- The pivot between a driven carriage and the frame that carries a patient's leg.
- Datum: the outer face of the first of two ears. The ears are 3 mm thick and 8 mm apart, with reamed holes of 8.03 mm.
- Between them is a 5 mm blade with a plain plastic bush, bore 8.04 mm.
- Load: 1,050 N of push at the peak, with up to 250 N of weight across it, so 1,080 N together.
- Motion: a slow swing of up to 50°, about once a minute.
- Wiped with disinfectant.
- Service takes the frame off here, with hand tools and from the sides. The pin must not work its way out in use.
- 300 a year.

Bores of 8.03 and 8.04 mm set the shank at 7.96 mm, a running fit in both. Stainless 304 stands the disinfectant and gives the plastic bush a surface that won't rust.

As a beam loaded at its middle, with 11 mm between the centres of the ears, it sees 1,080 × 11 / 4 = 2,970 N mm. On a section of 49.5 mm³ that is 60 MPa, so the steel needs no hardening.

A head 12 mm across and 2 mm thick stops one side. On the other, a 6 mm clip snaps into a groove that starts 14.3 mm from the head. The ears end at 14 mm, so the pin keeps 0.3 mm of play and never clamps them. Another 2.2 mm of shank behind the groove backs the clip up. The tip has a 0.5 mm chamfer to find the three bores. It is all round work, done on the lathe from 12 mm bar.

The part in OpenSCAD (millimetres):

```openscad
// Yoke pin.

$fn = 96;

LEAD_IN = 0.5;
BLADE_T = 5;
EAR_T = 3;
PIN_D = 8;
YOKE_GAP = BLADE_T + 3;

// Half section of a groove about the z axis, from its root out past the diameter d.
module groove(d, root, z, width) {
    translate([root / 2, z])
        square([(d + 1 - root) / 2, width]);
}

PIN_SHANK = PIN_D - 0.04;
YOKE_GRIP = YOKE_GAP + 2 * EAR_T + 0.3;
PIN_END = YOKE_GRIP + 3;
HEAD_D = 12;
HEAD_T = 2;

// For a DIN 6799 clip, size 6.
module clip_groove(z) {
    groove(PIN_D, 6, z, 0.8);
}

module pin() {
    rotate_extrude()
        difference() {
            polygon([
                [0, -HEAD_T],
                [HEAD_D / 2 - LEAD_IN, -HEAD_T],
                [HEAD_D / 2, -HEAD_T + LEAD_IN],
                [HEAD_D / 2, 0],
                [PIN_SHANK / 2, 0],
                [PIN_SHANK / 2, PIN_END - LEAD_IN],
                [PIN_SHANK / 2 - LEAD_IN, PIN_END],
                [0, PIN_END]
            ]);
            clip_groove(YOKE_GRIP);
        }
}

pin();
```
